Under the deck of a palm-sized quadcopter hangs a 13 g pouch cell, 20.5 mm wide, 48 mm long and 7 mm thick, and this piece has to carry it. Pupils slide the cell in from the rear, leads first, and take it out again by hand. The craft also stands on this piece, so measure from the floor under its centre, with the rear at +y. The deck's underside is at z = 9 and its top at z = 12.3. It has four slots, 3.2 x 4.3 mm, centred at (±11.6, ±9.6), their short sides pointing outward at 30° to the x axis. In a tumble the cell pushes rearward with about 1.3 N. Yearly need is 600, too few for a mould.

The cell needs a floor, side guides and a rear stop that gives way to a finger. One ABS print does all three. It is printed on its floor, so the parts that spring bend along their layers.

The floor is 1.6 mm thick with windows cut out to save weight. That puts the cell's top at z = 8.6, 0.4 mm below the deck. Four posts guide the cell with 0.35 mm of play on each side and stand against the deck. From them, hooks rise through the slots, and their barbs reach 0.7 mm over the deck's top.

A front wall stops the cell. At the rear, a tab 10 mm wide and 19 mm long carries a 1.8 mm catch with a 3 mm ramp. Pressing it clear strains its root by about 3 × 1.6 × 1.8 / (2 × 15.5²) = 1.8 %, which suits ABS for short bends. The tab moves down, so the craft must be lifted to change the cell.

The model, in CadQuery:

```python
"""Cell holder."""

import cadquery as cq

LEAD_IN = 0.3
PLAY, SPRUNG_PLAY = 0.25, 0.1  # at printed faces; the smaller one where a hook can give
FRAME_Z, DECK_T = 9, 3.3
DECK_TOP = FRAME_Z + DECK_T
DECK_IN = 16.4
POUCH_W = 20.5
POUCH_L = 48
HOLDER_END, HOLDER_NOSE_W, HOLDER_W, HOLDER_SHOULDER = 24.4, 16.6, 28.8, 14.8
FLOOR_T, RAIL_W, NOSE_T = 1.6, 2.6, 1.6
NOSE_H = 6.4
POST_IN, POST_T = POUCH_W / 2 + 0.35, 2
POST_FROM, POST_RAMP = 7, 0.8
HOOK_W, HOOK_T, HOOK_SIDE, HOOK_BARB, HOOK_H = 3.8, 2, 2.5, 0.7, 1.4
HOOKS = [(30, 1), (150, -1), (210, 1), (330, -1)]  # facing, way
TAB_W, TAB_ROOT, TAB_SLIT, BAR_W = 10, 10, 0.8, 7  # spring tab, rooted in a cross bar between the rear posts
CATCH_H, CATCH_LAND, CATCH_RAMP = 1.8, 0.5, 3  # its catch reaches above the cell's round edge and its play
POUCH_FRONT = NOSE_T - HOLDER_END
CATCH_Y = POUCH_FRONT + POUCH_L + PLAY
HOLDER_TAIL = CATCH_Y + CATCH_LAND + CATCH_RAMP


def hook():
    """Stem that rises from a post inside the deck, and barb that lies on the deck; +x is outward. The floor gives the spring."""
    face, catch = DECK_IN - SPRUNG_PLAY, DECK_TOP + PLAY
    return (
        cq.Workplane("XZ")
        .polyline([(face - HOOK_T, FRAME_Z), (face, FRAME_Z), (face, catch), (DECK_IN + HOOK_BARB, catch), (DECK_IN + HOOK_BARB, catch + LEAD_IN),
                   (face - LEAD_IN, catch + HOOK_H), (face - 2 * LEAD_IN, catch + HOOK_H), (face - HOOK_T, catch - HOOK_H / 2)])
        .close()
        .extrude(HOOK_W / 2, both=True)
    )


nose, side, inner_end = HOLDER_NOSE_W / 2, HOLDER_W / 2, HOLDER_END - NOSE_T
right = [(nose, -HOLDER_END), (nose, -inner_end), (side, -HOLDER_SHOULDER), (side, HOLDER_SHOULDER), (nose, inner_end), (nose, HOLDER_TAIL)]

# floor: four rails and a cross bar; the inner rails run on beside the tab and guard it
floor = (
    cq.Workplane("XY")
    .polyline(right + [(-x, y) for x, y in right[::-1]])
    .close()
    .extrude(FLOOR_T)
    .edges("|Z")
    .filter(lambda e: abs(abs(e.Center().y) - inner_end) > 0.1)
    .fillet(0.8)
)
window_in, window_out, window_end = nose - RAIL_W, POST_IN + POST_RAMP, TAB_ROOT - BAR_W
window = (
    cq.Workplane("XY")
    .polyline([(window_in, window_end), (window_in, RAIL_W / 2 - inner_end), (POST_IN, -HOLDER_SHOULDER - RAIL_W / 2), (POST_IN, -POST_FROM),
               (window_out, POST_RAMP - POST_FROM), (window_out, window_end)])
    .close()
    .extrude(FLOOR_T)
    .edges("|Z")
    .filter(lambda e: abs(e.Center().y + POST_FROM) > 1)
    .fillet(0.8)
)
slit = (
    cq.Workplane("XY")
    .center((TAB_W + TAB_SLIT) / 2, TAB_ROOT + HOLDER_TAIL / 2)
    .slot2D(HOLDER_TAIL, TAB_SLIT, 90)
    .extrude(FLOOR_T)
)
middle_l = window_end + inner_end - RAIL_W
middle = (
    cq.Workplane("XY")
    .center(0, window_end - middle_l / 2)
    .rect(2 * window_in - 1.5 * RAIL_W, middle_l)
    .extrude(FLOOR_T)
    .edges("|Z")
    .fillet(0.8)
)
holder = floor.cut(window).cut(window.mirror("YZ")).cut(slit).cut(slit.mirror("YZ")).cut(middle)

# front wall, and the catch on the spring tab behind the cell
wall = (
    cq.Workplane("XY")
    .center(0, NOSE_T / 2 - HOLDER_END)
    .rect(HOLDER_NOSE_W, NOSE_T)
    .extrude(NOSE_H)
    .edges("|Z")
    .fillet(0.6)
)
tab_catch = (
    cq.Workplane("YZ")
    .polyline([(CATCH_Y, FLOOR_T), (HOLDER_TAIL, FLOOR_T), (CATCH_Y + CATCH_LAND, FLOOR_T + CATCH_H), (CATCH_Y, FLOOR_T + CATCH_H)])
    .close()
    .extrude(TAB_W / 2, both=True)
)
holder = holder.union(wall).union(tab_catch)

# posts that guide the cell and stand under the deck, each with a ramp at its rear end
far = HOLDER_SHOULDER + POST_T / 2
outside = [(side - LEAD_IN, POST_FROM), (side - LEAD_IN, HOLDER_SHOULDER), (side - POST_T / 2 - LEAD_IN / 2, far)]
for outline in (
    [(POST_IN, POST_FROM), *outside, (POST_IN + POST_RAMP, far), (POST_IN, far - 2 * POST_RAMP)],
    [(POST_IN, -far), *((x, -y) for x, y in outside[::-1]), (POST_IN + POST_RAMP, -POST_FROM), (POST_IN, -POST_FROM - 2 * POST_RAMP)],
):
    post = cq.Workplane("XY").polyline(outline).close().extrude(FRAME_Z)
    holder = holder.union(post).union(post.mirror("YZ"))

for facing, way in HOOKS:
    holder = holder.union(hook().translate((0, way * HOOK_SIDE, 0)).rotate((0, 0, 0), (0, 0, 1), facing))

result = holder
```
